- Needed: 20,000 a year, for a small double-acting air cylinder with a 16 mm bore. It also guides the rod's inner end.
- z runs rearward from the front bumper's striking face; the rear one strikes at z 17.8.
- Rod: 5.46 mm, with 45° V grooves centred at z -0.2 and 18.0, root 4.6 mm across and 0.5 wide. Ahead of the front groove it is 5.96 mm. No nut or thread is available. An O-ring at z 13.1 seals against the piston's bore.
- Two bumpers, 13 x 7.6 x 2.5 mm, each with an inner bead 7.1 mm across and 0.6 wide at mid-thickness.
- Split magnet ring 15.5 x 12 x 4 mm, read through the barrel.
- Seal ring, 11 mm inside, 1.6 wide.
- At the front stop a 6 mm bush, its bore chamfered 0.3 mm, ends at z -1.3. At the rear stop the cover has a pocket 8 mm across, down to z 21.6, for the rod's end and the piston's.
- Thrust 141 N, knocks 800 N.

All features are round, and the magnet must be read from outside, so the piston is turned from non-magnetic 6061 and chromated.

With no thread on the rod, a thin lip at each end is turned straight and then closed radially into the V groove. The lip is 6.5 mm outside and 5.5 inside, 9.4 mm²; an 800 N knock gives 85 MPa. Closing it without cracks has to be tested. As closed, it tapers to 5.7 mm, so its tip can enter the 6 mm bush, and 1.1 mm remains before metal meets.

The crown is 15.9 mm across and 10.3 mm long, and guides the rod in the bore. It holds the magnet in a 4.2 mm groove and the seal in a 2 mm groove with an 11 mm root. Steps of 14.4 mm back the whole face of each bumper. The 7.6 mm hubs have 0.8 mm grooves for the beads.

The part in OpenSCAD (millimetres):

```openscad
// Piston.

$fn = 96;

BORE = 16;
STROKE = 20;
STROKE_SPARE = 0.4;  // the stroke holds +1/0, so the tolerances of bumpers, piston, cover and bore may not shorten it
TRAVEL = STROKE + STROKE_SPARE;
FRONT_WALL = 15.5;
COVER_X = 53;
RECESS_DEPTH = 0.7;
PISTON_X = FRONT_WALL + TRAVEL;
PISTON_L = COVER_X + RECESS_DEPTH - PISTON_X;
PISTON_D = BORE - 0.1;
PISTON_BORE = 5.5;
CROWN_FROM = 3;
CROWN_TO = 13.3;
CROWN_CHAMFER = 0.3;
STEP_D = 14.4;
HUB_D = 7.6;
HUB_SINK = 0.5;  // below the bumper's face, so that the front lip stays 1.1 off the bush
BEAD_GROOVE_D = 7.1;
BEAD_GROOVE_W = 0.8;
MAGNET_AT = 4.2;
MAGNET_PLAY = 0.2;
MAGNET_BORE = 12;
MAGNET_W = 4;
SEAL_AT = 9.8;
SEAL_GROOVE_W = 2;
SEAL_ROOT_D = 11;
LIP_D = 6.5;  // at its root
LIP_TIP_D = 5.7;  // at its tip as swaged
BUMPER_T = 2.5;
VEE_W = 1.4;
VEE_ROOT_W = 0.5;
VEE_ROOT_D = PISTON_BORE - (VEE_W - VEE_ROOT_W);
VEE_INSET = HUB_SINK - VEE_W / 2;
eps = 0.01;

// From the middle of a V groove of the rod to its 45 degree flank, at diameter d.
function vee_half_width(d) = (VEE_ROOT_W + d - VEE_ROOT_D) / 2;

// Half section of a ring around the rod.
module ring_section(d, start, end) {
    translate([PISTON_BORE / 2, start])
        square([(d - PISTON_BORE) / 2, end - start]);
}

// Half section of a groove, open to the outside.
module groove_section(root_d, start, width) {
    translate([root_d / 2, start])
        square([BORE, width]);
}

// Half section of the piston, without its lips.
module piston_section() {
    difference() {
        union() {
            ring_section(HUB_D, HUB_SINK, PISTON_L - HUB_SINK);
            ring_section(STEP_D, BUMPER_T, PISTON_L - BUMPER_T);
            hull() {
                ring_section(PISTON_D - 2 * CROWN_CHAMFER, CROWN_FROM, CROWN_TO);
                ring_section(PISTON_D, CROWN_FROM + CROWN_CHAMFER, CROWN_TO - CROWN_CHAMFER);
            }
        }
        // Grooves of the magnet, the seal and the bumpers' beads
        groove_section(MAGNET_BORE, MAGNET_AT, MAGNET_W + MAGNET_PLAY);
        groove_section(SEAL_ROOT_D, SEAL_AT, SEAL_GROOVE_W);
        for (z = [BUMPER_T / 2, PISTON_L - BUMPER_T / 2])
            groove_section(BEAD_GROOVE_D, z - BEAD_GROOVE_W / 2, BEAD_GROOVE_W);
    }
}

// Half section of a lip as swaged, rooted in the hub.
module lip_section(end, inward) {
    vee = end + inward * VEE_INSET;
    root = end + inward * HUB_SINK;
    polygon([
        [LIP_D / 2, root],
        [LIP_TIP_D / 2, vee - inward * vee_half_width(LIP_TIP_D)],
        [VEE_ROOT_D / 2, vee - inward * VEE_ROOT_W / 2],
        [VEE_ROOT_D / 2, vee + inward * VEE_ROOT_W / 2],
        [PISTON_BORE / 2, root],
        [PISTON_BORE / 2, root + inward * eps],
        [LIP_D / 2, root + inward * eps],
    ]);
}

rotate_extrude() {
    piston_section();
    // Both lips as swaged
    lip_section(0, 1);
    lip_section(PISTON_L, -1);
}
```
